A toy's head must stay where it is when its motor is off, and this worm, one per toy and 30,000 a year, has to see to that while reducing 36 to 1. It drives an acetal wheel with 36 straight teeth of module 0.5 at 20 degrees, 3 mm wide, whose axis is 12 mm from its own, and which takes up to 23 N mm. From the middle of the wheel, the knurled 2 mm steel shaft has a collar of 4 mm that starts at 5 mm on one side, and a fixed bearing face stands at 5.2 mm on the other; the shaft turns at 4,000 rpm, greased. A small brushed motor (size 130) drives it through a belt, 2.5 to 1.

For 36 to 1 on 36 teeth the worm has a single start. The wheel's pitch radius is 9 mm, so 3 mm is left for the worm. With a lead of π × 0.5 = 1.57 mm, the thread climbs at 4.8 degrees, and the wheel can't drive it back as long as friction stays above 0.083. Grease can bring it down to about 0.05, and then the thread alone doesn't hold: the wheel's 23 / 9 = 2.6 N turns the worm with 2.6 × 3 × (0.083 − 0.05) = 0.26 N mm. Through the belt that is 0.1 N mm at the motor, whose brushes and magnets hold a few tenths when it is off. So the head stays, but only with the belt on.

I mould it in PA6, because nylon on acetal wears less than acetal on itself. The thrust is small: 23 / 9 = 2.6 N. The thread is 0.08 mm thinner than half its pitch, to give the wheel's straight teeth room.

Six turns fit in the 10.2 mm between collar and bearing, with a short plain end on each side. The worm is pressed on until it stops on the collar, which leaves 0.2 mm at the bearing. Its bore is 1.98 mm, with 1.4 mm of wall under the thread. The mould parts along the axis, and the gate is on the flat end of the thread, on the collar's side. That face lies 0.3 mm behind the worm's end and outside the 4 mm collar, so a stub left there can't hold the worm off its collar, and the wheel's teeth don't reach it.

CAD program (CadQuery, mm):

```python
"""Worm. One right-handed start along z; the thread is thinned to clear the straight teeth of its wheel."""

import math
import cadquery as cq

KNURL_STRAIN = 0.01  # how much smaller a hub is moulded than its knurled seat
PIN_D = 2
MODULE = 0.5
PRESSURE_ANGLE = 20
BACKLASH = 0.08
WORM_PITCH_R = 3
WORM_L = 10


def tan(degrees):
    return math.tan(math.radians(degrees))


def on_knurl(d):
    """The bore of a hub that is pressed on a knurled seat."""
    return d * (1 - KNURL_STRAIN)


lead, tip, root = math.pi * MODULE, WORM_PITCH_R + 0.85 * MODULE, WORM_PITCH_R - 1.2 * MODULE
half = lambda r: 360 / lead * (lead / 4 - BACKLASH / 2 - (r - WORM_PITCH_R) * tan(PRESSURE_ANGLE))  # degrees of the section that the thread fills at a radius
at = lambda r, degrees: (r * math.cos(math.radians(degrees)), r * math.sin(math.radians(degrees)))
radii = [root + (tip - root) * k / 6 for k in range(7)]
turns = int(WORM_L / lead)

turn = (
    cq.Workplane("XY")
    .spline([at(r, half(r)) for r in radii])
    .threePointArc(at(tip, 0), at(tip, -half(tip)))
    .spline([at(r, -half(r)) for r in reversed(radii)])
    .threePointArc(at(root, 180), at(root, half(root)))
    .close()
    .twistExtrude(lead, 360)
)

worm = cq.Workplane("XY").cylinder(WORM_L, root - 0.1)  # its ends are the thrust collars
for k in range(turns):
    worm = worm.union(turn.translate((0, 0, (k - turns / 2) * lead)))

bore = on_knurl(PIN_D)
result = worm.faces(">Z").workplane(origin=(0, 0, 0)).cskHole(bore, bore + 2 * 0.3, 90)
```
